A sprung wheel arm on a small robot swings through 32° thousands of times, and its pivot must stay free however hard the pivot screw is tightened. Design the journal it turns on. Distances run outward from the side wall's face.

- Wall: 2 mm aluminium with a 4.3 mm hole for an M4 button-head screw, tightened to 1.5 N m (about 1.9 kN).
- Against the wall lies a 0.5 mm shim, bore 7.4 mm.
- The arm's stainless hub follows: 11 mm long, bore 7.2 mm, outside diameter 12 mm. It must not come off.
- Worst load: 67 N across the axis, 27.5 mm out, when the track jams.
- Dry indoor dust, no regular oiling.
- Four per robot, so 4,000 a year.

If the bush is longer than what turns on it, the screw can clamp the bush and leave the arm free. Shim and hub add up to 11.5 mm. I make the journal 11.8 mm, which leaves 0.3 mm of end play. A flange, 10 × 1 mm, keeps the hub on.

Free-cutting brass runs well dry against stainless steel. The bush is turned, drilled and parted off in one chucking, so the journal is true to the flange. At 7.15 mm it has 0.05 mm play in the hub, and the bore is 4.1 mm for the screw.

The jammed track tries to tip the bush off the wall with 67 × 27.5 = 1.84 N m. Clamped with 1.9 kN, its end ring starts to gape only at about 2.2 N m, so it stays seated. From the screw alone the ring presses on the aluminium with just under 100 MPa; a jam nearly doubles that at one edge and may mark the wall.

The part in build123d (millimetres):

```python
"""Pivot bush. z = 0 is the flange's outer face, 12.8 mm out from the wall; z runs inward, to the end ring on the wall."""

from build123d import *

LEAD_IN = 0.3
FIT_PLAY = 0.05
ARM_BORE = 7.2
ARM_SHIM = 0.5
ARM_PLAY = 0.3
ARM_HUB_LENGTH = 11
BUSH_BORE, BUSH_FLANGE_D, BUSH_FLANGE = 4.1, 10, 1
BUSH_D, BUSH_LENGTH = ARM_BORE - FIT_PLAY, ARM_SHIM + ARM_HUB_LENGTH + ARM_PLAY
ON_END = (Align.CENTER, Align.CENTER, Align.MIN)

with BuildPart() as bush:
    Cylinder(BUSH_FLANGE_D / 2, BUSH_FLANGE, align=ON_END)
    Cylinder(BUSH_D / 2, BUSH_FLANGE + BUSH_LENGTH, align=ON_END)
    chamfer(bush.edges().sort_by(Axis.Z)[-1], LEAD_IN)
    Hole(BUSH_BORE / 2)

result = bush.part
```
